Twenty of these are needed a year, to carry an electronics plate across the inside of a welded steel tub on a small outdoor vehicle. The tub's side walls are 436 mm apart, inside to inside. The plate stands on four round posts, 350 mm apart across the tub and 80 mm apart lengthwise, centred on this part; each post is pressed into a 7.1 mm hole. Plate and electronics weigh about 0.6 kg and are shaken on rough ground, at up to 5 g. Air must reach the plate from below. Gearboxes lie underneath, so the part may reach no more than 25 mm below its top face, and 110 mm lengthwise. The tub is sealed against splashes but can be damp.

At 5 g the load is only 0.6 × 9.81 × 5 = 29 N, so stiffness and the post pattern settle the shape. I fold a channel from 1.5 mm S235. It welds to the steel walls and is powder-coated with them.

The channel is 436 mm long, to meet both walls. Its web is 100 mm wide, which leaves 6.5 mm from the post holes to the outer face and keeps them clear of the bends. The two flanges reach 18 mm down from the top face, inside the 25 mm allowed, and keep the long web from drumming.

Three windows of 94 × 68 mm let air through to the plate. They stand 110 mm apart, so 16 mm bars remain between them, and the outer ones end 18 mm short of the post centres. Their corners are rounded to 10 mm. Holes, windows and outline are cut in one laser job before the two folds.

The part in build123d (millimetres):

```python
"""Front crossmember."""

from build123d import *

BODY_W = 440
SHEET = 2  # the tub's side walls
THIN = 1.5  # this part; each bend's inside radius is one thickness
WALL_X = BODY_W / 2
INSIDE_X = WALL_X - SHEET
CROSS_H = 18
FRONT_CROSS_W = 100
STANDOFF = {3: (4.2, 10), 4: (7.1, 12)}  # hole, length
SHELF_PITCH = (350, 80)


def corners(length, width):
    return [(a * length / 2, b * width / 2) for a in (-1, 1) for b in (-1, 1)]


def beside(points, distance):
    """The corners of the line that runs at a distance to the left of this one."""
    points = [Vector(*p) for p in points]
    normals = [(b - a).normalized().rotate(Axis.Z, 90) for a, b in zip(points, points[1:])]
    moved = [p + (m + n) * (distance / (1 + m.dot(n))) for p, m, n in zip(points, normals[:1] + normals, normals + normals[-1:])]
    return [(p.X, p.Y) for p in moved]


def outline(points):
    """A flat face through corners (u, v) or (u, v, radius)."""
    with BuildSketch(mode=Mode.PRIVATE) as flat:
        with BuildLine():
            Polyline(*[p[:2] for p in points], close=True)
        make_face()
        for u, v, radius in (p for p in points if len(p) == 3):
            fillet(flat.vertices().sort_by_distance((u, v, 0))[0], radius)
    return flat.sketch


def folded(points, thickness):
    """The section of a folded sheet, which lies to the left of the line (to the right, if the thickness is negative)."""
    back, inner = beside(points, thickness), abs(thickness)
    one, other = [points[0]], [back[0]]
    for a, b, c, behind in zip(points, points[1:], points[2:], back[1:]):
        outside = ((b[0] - a[0]) * (c[1] - b[1]) - (b[1] - a[1]) * (c[0] - b[0])) * thickness > 0
        one.append((*b, inner * (2 if outside else 1)))
        other.append((*behind, inner * (1 if outside else 2)))
    return outline(one + [points[-1], back[-1]] + other[::-1])


def both_ends(half):
    """A line from its rear half, mirrored about the middle."""
    return half + [(-u, v) for u, v in half[::-1]]


SHELF_POSTS = corners(*SHELF_PITCH)


def crossmember(width):
    """A channel from wall to wall above an axle"""
    section = folded(both_ends([(-width / 2, -CROSS_H), (-width / 2, 0)]), -THIN)
    with BuildPart(mode=Mode.PRIVATE) as channel:
        with BuildSketch(Plane.YZ):
            add(section)
        extrude(amount=INSIDE_X, both=True)
    return channel.part


plain = crossmember(FRONT_CROSS_W)
with BuildPart() as channel:
    add(plain)
    with BuildSketch():
        with Locations(*SHELF_POSTS):
            Circle(STANDOFF[4][0] / 2)
        with GridLocations(110, 0, 3, 1):  # air for the electronics
            RectangleRounded(94, FRONT_CROSS_W - 32, 10)
    extrude(amount=-THIN, mode=Mode.SUBTRACT)

result = channel.part
```
